- Fixes the chassis of a pipette in its plastic handle, and is the bearing in which the twelve-channel head swivels. The end cones are 49.5 mm off the axis, so any tilt here shows there.
- Heights are from the handle's foot.
- Chassis: its end face, 13.6 mm across, is level with the foot. It has an M11 × 0.75 inside thread from 3 mm up; a plug fills it above 11.5 mm. Lugs of the PP handle's floor lie between chassis and coupling and should not carry the clamping force.
- Head: a nickel-plated brass journal, 8.46 mm thick, runs from −10.75 to +10.5 mm. Below it is a collar 12 mm across. An 8.5 × 1.5 mm O-ring lies on that collar and needs a seat at −9.5 mm.
- Nut: M13 × 0.75, threaded from −4 to −9 mm. Its rim, 15 mm across, tightens upward at −1 mm.
- The ejector's ring slides round it all, with a 15.4 mm hole.
- Pressing on tips pushes the head up with 94 N.
- Steam at 121 °C; 10,000 a year.

The longer the bearing, the less the head can tilt. The bore therefore runs through the whole part, 20 mm, at 8.5 mm across. With 0.04 mm of play, an end cone can lean by 0.04 / 20 × 49.5 = 0.1 mm.

- **Stud, M11 × 0.75:** it ends at 10.5 mm, 1 mm short of the plug. The fine thread leaves about 0.8 mm of wall over the bore.
- **Flange:** 15 mm across and 1 mm thick. It tightens on the chassis' end face, so the handle's PP is shut in but carries little. The nut tightens on its other side, and the ejector's ring still passes.
- **Lower end:** an M13 × 0.75 thread for the nut, then a 12 mm nose whose flat end seats the O-ring.
- **Two blind holes, 1.5 mm across,** take a pin spanner. They are 1.2 mm deep in a wall of 2.25 mm, so the bore stays whole.

Stainless 303 turns cleanly, bears steam and runs well against plated brass. Stud, flange and bore are cut in one chucking, which keeps the bearing square to the chassis.

The part in build123d (millimetres):

```python
"""Coupling. Holds the chassis in the handle, and is the bearing in which the head swivels."""

from build123d import *

COUPLING_D = 11
UNION_D = 13
COUPLING_STUD = 10.5
COUPLING_FLANGE = 1
UNION_END = 8
COUPLING_NOSE = 9.5
SWIVEL_BORE = 8.5
THRUST_D = 12
UNION_OUTSIDE = 15
SPANNER_D = 1.5
SPANNER_L = 1.2
SPANNER_DEPTH = 2.6


def turned(*points, mode=Mode.ADD):
    """Revolves an outline of (radius, height) about z."""
    with BuildSketch(Plane.XZ) as outline:
        Polygon(*points, align=None)
    return revolve(outline.sketch, Axis.Z, mode=mode)


stud, union, nose, flange = COUPLING_D / 2, UNION_D / 2, THRUST_D / 2, UNION_OUTSIDE / 2
with BuildPart() as p:
    turned((0, COUPLING_STUD), (stud - 0.5, COUPLING_STUD), (stud, COUPLING_STUD - 0.5), (stud, 0), (flange, 0), (flange, -COUPLING_FLANGE), (union, -COUPLING_FLANGE),
           (union, -UNION_END), (nose, -UNION_END - 0.5), (nose, -COUPLING_NOSE), (0, -COUPLING_NOSE))
    Hole(SWIVEL_BORE / 2)
    with Locations(*[Plane((side * union, 0, -SPANNER_DEPTH), z_dir=(side, 0, 0)) for side in (1, -1)]):  # for a pin spanner
        Hole(SPANNER_D / 2, SPANNER_L)

result = p.part
```
